The tail of a placing boom is two parallel beams with a sheet-metal walkway between them. Seven cross members, 920 mm apart, keep the beams in line and carry the walkway. Measure from the tail's centreline and the beams' underside. On each side a flat lower flange, 5 mm thick, reaches from 300 to 400 mm out. The walkway is 1.5 mm sheet, 600 mm wide, and its lower face is level with the beams' underside. The cross member fits below both. A fitter with tools, 1.5 kN, may stand in the middle of any one. It hangs outdoors and must not hold water. That makes 420 a year.

Beams and sheet share one level underside, so a straight member can pass beneath all three without a joggle. An angle of 50 × 40 × 4 mm lies with its 50 mm leg flat against them, which gives the thin sheet a broad seat. The 40 mm leg hangs down and gives the depth. Being open below, it holds no water.

A fitter's 1.5 kN in the middle of the 600 mm span makes 225 N m. The sheet is welded to the angle and keeps it from bending sideways, as an angle left free would. The section modulus is 1.66 cm³ at the lower edge, so the stress is 135 MPa in S355.

The length is 780 mm. Each end stops 10 mm short of the flange's edge, which leaves a ledge for the weld and nothing sticking out.

Two square saw cuts finish it, and all seven are the same.

CAD program (OpenSCAD, mm):

```openscad
// Tail tie, drawn from one end along Z. The face that lies against the beams is at Y = 0, and Y points down.

$fn = 96;

side_y = 350;  // middle of each tail beam, from the tail's centreline
side_w = 100;  // and its width
outer_y = side_y + side_w / 2;

// Angles are cold-formed, and drawn without their bend radii
w = 50;  // along X
h = 40;  // along Y
wall = 4;
length = 2 * outer_y - 20;

module angle_profile() {
    polygon([[0, 0], [w, 0], [w, wall], [wall, wall], [wall, h], [0, h]]);
}

linear_extrude(height = length)
    angle_profile();
```
